Our gas purifier's base can be screwed to the bench through two counterbored holes, 10 mm in diameter and 10 mm deep. We need a cap that closes each hole, whether or not a screw is in it. An M5 socket head fills the lower 5 mm of the hole. The purifier's ring nut turns above the base, and its edge passes 11.7 mm from the hole's centre. There is no load beyond a finger or a cleaning cloth. The user must be able to take the cap out with a fingernail or a small screwdriver and put it back. The base is machined, so expect a few hundredths of a millimetre of variation in the hole. Two go on each base: 10,000 a year.

A push-in cap that comes out again wants a soft, tough plastic, so I mould it in LDPE.

The plug is a hollow skirt 1 mm thick and 4.5 mm long, which leaves 0.5 mm above the screw head. Its body is 10.02 mm across, practically the size of the hole. Six small ribs stand 0.2 mm proud and do the gripping: they crush to suit each hole, so the fit does not hang on a close moulding tolerance. Below the ribs the skirt tapers and finds the hole by itself.

The head is 15 mm across, 4.2 mm clear of the nut, and slightly domed to 1.5 mm. A notch under its rim, 4 mm wide, 1.8 mm deep and 0.6 mm high, takes the nail or screwdriver. The hollow skirt keeps the walls thin and even, so the head does not sink.

The part in build123d (millimetres):

```python
"""Hole cap."""

from build123d import *

MOUNT_BORE_D = 10
CAP_D, CAP_RIM_H, CAP_H = 15, 1.2, 1.5
CAP_PLUG_H, CAP_GRIP_H, CAP_WALL, CAP_TIGHT = 4.5, 3, 1, 0.02
PRY_W, PRY_DEPTH, PRY_H = 4, 1.8, 0.6  # a notch under the rim takes a nail or a small screwdriver
CAP_RIBS, CAP_RIB_R, CAP_RIB_PROUD = 6, 0.5, 0.2  # these crush ribs give the grip
ON_BASE = (Align.CENTER, Align.CENTER, Align.MIN)

r = (MOUNT_BORE_D + CAP_TIGHT) / 2
with BuildPart() as cap:
    with BuildSketch(Plane.XZ):
        with BuildLine():
            Polyline((0, CAP_H), (0, 0), (r - CAP_WALL - 0.1, 0), (r - CAP_WALL, -CAP_PLUG_H), (r - 0.3, -CAP_PLUG_H),
                     (r, -CAP_GRIP_H), (r, 0), (CAP_D / 2, 0), (CAP_D / 2 - 0.05, CAP_RIM_H))
            TangentArc((0, CAP_H), (CAP_D / 2 - 0.05, CAP_RIM_H), tangent=(1, 0))
        make_face()
    revolve(axis=Axis.Z)
    with Locations((0, 0, -CAP_GRIP_H)), PolarLocations(r + CAP_RIB_PROUD - CAP_RIB_R, CAP_RIBS):
        Cylinder(CAP_RIB_R, CAP_GRIP_H, align=ON_BASE)
    with Locations((CAP_D / 2, 0)):
        Box(2 * PRY_DEPTH, PRY_W, PRY_H, align=ON_BASE, mode=Mode.SUBTRACT)

result = cap.part
```
